To set a therapy chair to the patient, a therapist pulls its backrest along two slides, and needs something to hold at the back. It is fixed to the rear face of a horizontal 40 mm square steel tube with a 2 mm wall, at the middle, halfway between the slides. Bolt heads 13 mm across stand on the same face, 100 mm to the left and right of the middle. Allow for 300 N from one hand in any direction. The machine stands indoors, and 60 are built a year.

A whole hand has to fit in, and the pull should stay central so that the slides don't jam. A plain U of round tube does both, and it is bent in one piece from 16 × 2 mm S235.

The legs stand 140 mm apart between centres. That leaves 124 mm inside for the hand, and the outer width of 156 mm stays clear of the bolt heads. The bar lies 67 mm behind the face, which gives the fingers 59 mm. Both bends have a radius of 32 mm, twice the tube's diameter, which an ordinary bending tool makes without wrinkles.

With 300 N downwards on the bar, each leg takes 150 N × 67 mm = 10 N m at its foot, or 37 MPa. The legs are cut square and welded to the tube's face; both walls are 2 mm, so they heat alike. It is painted together with the back frame.

The model, in CadQuery:

```python
"""Back grip. The backrest is slid by it: low down and midway between the slides.

The origin is the centre of one leg's foot, on the square tube's rear face; x points back from that face, and the middle between the slides lies at y = 70.
"""

import cadquery as cq

BACK_GRIP, BACK_GRIP_SPAN, BACK_GRIP_LEG, BACK_GRIP_BEND = (16, 2), 140, 35, 32

size = BACK_GRIP

path = (
    cq.Workplane("XY")
    .lineTo(BACK_GRIP_LEG, 0)
    .tangentArcPoint((BACK_GRIP_BEND, BACK_GRIP_BEND))
    .lineTo(BACK_GRIP_LEG + BACK_GRIP_BEND, BACK_GRIP_SPAN - BACK_GRIP_BEND)
    .tangentArcPoint((-BACK_GRIP_BEND, BACK_GRIP_BEND))
    .lineTo(0, BACK_GRIP_SPAN)
)

tube = (
    cq.Workplane("YZ")
    .circle(size[0] / 2)
    .circle(size[0] / 2 - size[1])
    .sweep(path)
)

result = tube
```
